Fingers must stay out of the belt drive behind a small robot's turntable. Design the lid. All sizes are from the turntable axis at bench level, with y rearward and z up.

- Below: a deck at z 64 up to y 90, then one at z 70 back to y 187. The sides stand at x ±67.4 at y 90 and converge 10° each.
- Posts of up to 26 mm diameter at (±54, 168) must stay open for bolts.
- Fixing: M4 inserts at (±34, 145), z 68, at the bottom of 11.8 mm recesses 2 mm deep; screws are M4 × 12.
- Inside: a pinion 17 mm across at y 137.55 reaches z 86 and moves ±2 mm along y. The belt spreads forward from it to a pulley 112 mm across.
- In front, the turntable turns at radius 80.
- Above, motors sweep past at z 95 in their lowest setting.
- Indoor use, 40 a year, no load beyond a leaning hand.

The lid has to pass between a pinion that ends at z 86 and motors that sweep at z 95. Its top is at z 92 with a 5 mm roof, which leaves 1 mm above the pinion and 3 mm below the motors.

The roof is that thick because of the leaning hand. Taken as a strip 60 mm wide, held stiffly by the two screw bosses 68 mm apart, a 2 mm roof would sag 100 × 68³ / (192 × 2000 × 40) = 2 mm under 100 N and rub on the pinion. At 5 mm the strip sags 100 × 68³ / (48 × 2000 × 625) = 0.5 mm at most, even if the bosses don't hold its ends stiffly. A 10 mm pillar at (0, 105), from the roof to the deck at z 70 between the two runs of the belt, carries the open front, which would otherwise span 131 mm between the side walls.

It is a PETG print with 3 mm walls, made on its top face. The 3 mm rounding of the upper edge therefore starts on the print bed and needs thin layers.

The underside steps from z 64 to z 70 to follow the two decks, and the side walls follow their taper. A concave front at radius 84 leaves 4 mm to the turntable. Round notches keep the bolt posts free.

Two 11.5 mm bosses run from the roof down into the recesses and locate the lid. The screw heads sit deep in them, with 6 mm of plastic underneath, so nothing stands proud of the roof.

The model, in CadQuery:

```python
"""Base cover. The lid over belt and pinion; it steps down onto the front deck and stops short of the turntable."""

import math
import cadquery as cq

PLAY = 0.3
CLEAR = {2: 2.4, 2.5: 2.9, 3: 3.4, 4: 4.5, 5: 5.5, 6: 6.6}
BASE_R, BASE_H, HOUSING_H, COVER_TOP = 80, 64, 70, 92
SIDE, TAPER = 82, 10  # the flat sides: distance from the turntable axis, angle
SPLIT_Y = 90
REAR_Y = 187
REAR_POST = (54, 168)
POST_FOOT = 26
COVER_FRONT_Y = 36
COVER_GAP = 4
COVER_WALL = 3
COVER_ROOF = 5  # carries a leaning hand clear of the pinion
COVER_EDGE = 3
COVER_REAR_X = 46
COVER_SCREW, COVER_BOSS, COVER_PILOT = (34, 145), 11.5, 2
COVER_PILLAR_Y, COVER_PILLAR_D = 105, 10  # between the two runs of the belt
SIDES = (-1, 1)  # signs of x


def both(points):
    """An outline from its half at +x."""
    return points + [(-x, y) for x, y in points[::-1]]


def side_x(y, inset=0):
    return (SIDE - inset) / math.cos(math.radians(TAPER)) - y * math.tan(math.radians(TAPER))


COVER_SCREWS = [(s * COVER_SCREW[0], COVER_SCREW[1]) for s in SIDES]
COVER_MOUTH = HOUSING_H - COVER_PILOT
COVER_SEAT = COVER_MOUTH + 6


def cover_plan(inset, height):
    """The outline of the cover, raised from the front deck and cut back around the rear posts."""
    outline = both([
        (side_x(COVER_FRONT_Y - inset, inset), COVER_FRONT_Y - inset),
        (side_x(REAR_POST[1], inset), REAR_POST[1]),
        (COVER_REAR_X - inset, REAR_POST[1]),
        (COVER_REAR_X - inset, REAR_Y - inset),
    ])
    post = (
        cq.Workplane("XY", origin=(*REAR_POST, BASE_H))
        .circle(POST_FOOT / 2 + inset)
        .extrude(height)
    )
    return (
        cq.Workplane("XY", origin=(0, 0, BASE_H))
        .polyline(outline)
        .close()
        .extrude(height)
        .cut(post)
        .cut(post.mirror("YZ"))
    )


cover = (
    cover_plan(0, COVER_TOP - BASE_H)
    .edges("|Z")
    .filter(lambda e: e.Center().y > SPLIT_Y)
    .fillet(COVER_EDGE + 0.2)
)
cover = cover.faces(">Z").edges().filter(lambda e: e.Center().y > COVER_FRONT_Y + 1).fillet(COVER_EDGE)
cover = cover.cut(cover_plan(COVER_WALL, COVER_TOP - COVER_ROOF - BASE_H))

# room for the turntable and the housing
cover = cover.cut(cq.Workplane("XY").circle(BASE_R + COVER_GAP).extrude(COVER_TOP))
cover = cover.cut(
    cq.Workplane("XY", origin=(0, SPLIT_Y - PLAY, 0))
    .box(2 * BASE_R, REAR_Y - SPLIT_Y + PLAY, HOUSING_H, centered=(True, False, False))
)

bosses = (
    cq.Workplane("XY", origin=(0, 0, COVER_MOUTH))
    .pushPoints(COVER_SCREWS)
    .circle(COVER_BOSS / 2)
    .extrude(COVER_TOP - 1 - COVER_MOUTH)
)
# the pillar stands on the rear deck and carries the open front
pillar = (
    cq.Workplane("XY", origin=(0, COVER_PILLAR_Y, HOUSING_H))
    .circle(COVER_PILLAR_D / 2)
    .extrude(COVER_TOP - 1 - HOUSING_H)
)
cover = cover.union(bosses).union(pillar)

# clearance holes, with a recess above the seat
cover = (
    cover.faces(">Z")
    .workplane(origin=(0, 0, COVER_TOP))
    .pushPoints(COVER_SCREWS)
    .cboreHole(CLEAR[4], 8, COVER_TOP - COVER_SEAT)
)

result = cover
```
